This shaft carries a servo rotor, its load and its encoder. z = 0 is the motor's mounting face, positive toward the load.

Load end: 15.875 mm to z 52.4; key 4.76 square, 34.9 long, 17.92 over key and shaft, open at the tip.
Front bearing: 20 x 14, rear face z -19.5, inner ring 28.6 outside, locked by a 20 x 1.2 circlip.
Rotor core: bore 23.00, z -34 to -92.4, outside 35.4. A 2.5 mm plate, bore 22.97, lies at each end; all go on from the rear.
Rear bearing: 15 x 11, z -101.5 to -112.5, inner ring 21.4 outside.
Encoder: blind 6 mm hub, z -121.3 to -127.8, M3 screw from behind.

A belt pulls 450 N at z 26.2, a coupling pushes 180 N, and torque peaks at 11.3 N m both ways. 12,000 a year.

The highest bending stress is at the step to 15.875 mm: 450 N × 24.2 mm / 393 mm³ = 28 MPa. C45 without hardening is enough. The shaft is turned from bar, and its seats are ground between centres so that bearings, core and encoder run true together.

Diameters fall from a 27.5 mm collar toward both ends, so every part slides on from its own side. The collar stops the front bearing on one face and the front plate on the other, and stays below the 28.6 mm inner ring so it can't rub the seal. The core seat is 23.04 mm; 0.04 mm of shrink holds far more than 11.3 N m, so the core needs no key.

Bearing seats are 0.01 mm over nominal, with reliefs 2 mm wide for the grinding wheel. A 6 mm stub with an M3 thread draws the encoder hub tight. The keyway is 0.03 mm narrower than the key, which keeps the key in place.

CAD program (CadQuery, mm):

```python
"""Shaft."""

from math import radians, tan
import cadquery as cq

LEAD_IN = 0.5
HOUSING_L = 111
STACK_FRONT = -34
STACK_L = 58
FRONT_BORE = 20
FRONT_W = 14
FRONT_Z = -19.5
M3 = 3
M3_CORE = 2.5
REAR_BORE = 15
REAR_W = 11
REAR_HUB_FRONT = 9.5
POST_Z = -9.5
SHAFT_D, SHAFT_END, SHOULDER_Z = 15.875, 52.4, 2  # NEMA 34 shaft, 5/8 inch
KEY_W = 4.76
OVER_KEY = 17.92
KEYWAY_START = 13.7
KEYWAY_FLOOR, KEY_FIT = OVER_KEY - SHAFT_D / 2 - KEY_W, 0.03  # keyway P9
CENTRE_D, STUB_CENTRE_D = 4, 3.6  # centre holes
JOURNAL_FIT = 0.01  # k5
CIRCLIP_D = 19
CIRCLIP_GROOVE_W = 1.3
CIRCLIP_GROOVE_Z = FRONT_Z + FRONT_W - 0.05  # its rear flank lets the ring spring in
CORE_BORE, CORE_FIT = 23, 0.04  # shrunk on
COLLAR_D, CORE_SEAT_D, REAR_STEP_D, TAIL_D, STUB_D = 27.5, CORE_BORE + CORE_FIT, 19.4, 12, 6
RELIEF_W, RELIEF_DEPTH = 2, 0.25
CORE_L = STACK_L + 0.4
PLATE_T = 2.5
COLLAR_END, CORE_END = STACK_FRONT + PLATE_T, STACK_FRONT - CORE_L
CORE_SEAT_END = CORE_END - PLATE_T - 1.5
REAR_Z = -HOUSING_L + REAR_HUB_FRONT - REAR_W  # rear face of the rear bearing
COUPLING_T = 0.3
ENCODER_BOSS_H = 1
ENCODER_Z = -HOUSING_L + POST_Z - COUPLING_T - ENCODER_BOSS_H
HUB_FRONT = 0.5
HUB_FLOOR = -6
TAIL_END, STUB_END, STUB_THREAD, STUB_DRILL = ENCODER_Z + HUB_FRONT + 1, ENCODER_Z + HUB_FLOOR, 7.5, 9


def drilled(z, way, d, depth, top_d, top_depth):
    """Blind hole from the plane at z, along +z or -z: the drill and its point, and a tapped or reamed length at the top."""
    tip = depth + d / 2 / tan(radians(59))
    section = [(0, 0), (0, tip), (d / 2, depth), (d / 2, top_depth), (top_d / 2, top_depth), (top_d / 2, 0)]
    return turned([(r, z + way * along) for r, along in section])


def turned(points):
    """A solid of revolution from its half section: (radius, z) about Z."""
    return cq.Workplane("XZ").polyline(points).close().revolve(360, (0, 0), (0, 1))


def shaft_steps():
    """(diameter, front z, rear z) of each step, from the tip."""
    return [(SHAFT_D, SHAFT_END, SHOULDER_Z), (FRONT_BORE + JOURNAL_FIT, SHOULDER_Z, FRONT_Z), (COLLAR_D, FRONT_Z, COLLAR_END),
            (CORE_SEAT_D, COLLAR_END, CORE_SEAT_END), (REAR_STEP_D, CORE_SEAT_END, REAR_Z + REAR_W), (REAR_BORE + JOURNAL_FIT, REAR_Z + REAR_W, REAR_Z),
            (TAIL_D, REAR_Z, TAIL_END), (STUB_D - 0.01, TAIL_END, STUB_END)]


def shaft_grooves():
    """(root diameter, rear z, width): the circlip's groove, and the reliefs for the grinding wheel."""
    relief = lambda d, z: (d - 2 * RELIEF_DEPTH, z, RELIEF_W)
    return [(CIRCLIP_D, CIRCLIP_GROOVE_Z, CIRCLIP_GROOVE_W), relief(FRONT_BORE, FRONT_Z), relief(REAR_BORE, REAR_Z + REAR_W - RELIEF_W)]


steps = shaft_steps()
shaft = turned([(0, SHAFT_END), *[(d / 2, z) for d, front, rear in steps for z in (front, rear)], (0, STUB_END)])
corners = [(d, front) for d, front, rear in steps[:3]] + [(d, rear) for d, front, rear in steps[2:]]
shaft = (
    shaft.edges("%CIRCLE")
    .filter(lambda e: any(abs(e.radius() - d / 2) + abs(e.Center().z - z) < 0.001 for d, z in corners))
    .chamfer(LEAD_IN)
)
for d, z, width in shaft_grooves():
    shaft = shaft.cut(turned([(d / 2, z), (COLLAR_D, z), (COLLAR_D, z + width), (d / 2, z + width)]))

# The open keyway
keyway = (
    cq.Workplane("XZ", origin=(0, KEYWAY_FLOOR, SHAFT_END))
    .slot2D(2 * (SHAFT_END - KEYWAY_START), KEY_W - KEY_FIT, 90)
    .extrude(-KEY_W)
)
shaft = shaft.cut(keyway)

for d, z, way in ((CENTRE_D, SHAFT_END, -1), (STUB_CENTRE_D, STUB_END, 1)):
    shaft = shaft.cut(turned([(0, z), (0, z + way * d / 2 / tan(radians(30))), (d / 2, z)]))
shaft = shaft.cut(drilled(STUB_END, 1, M3_CORE, STUB_DRILL, M3, STUB_THREAD))

result = shaft
```
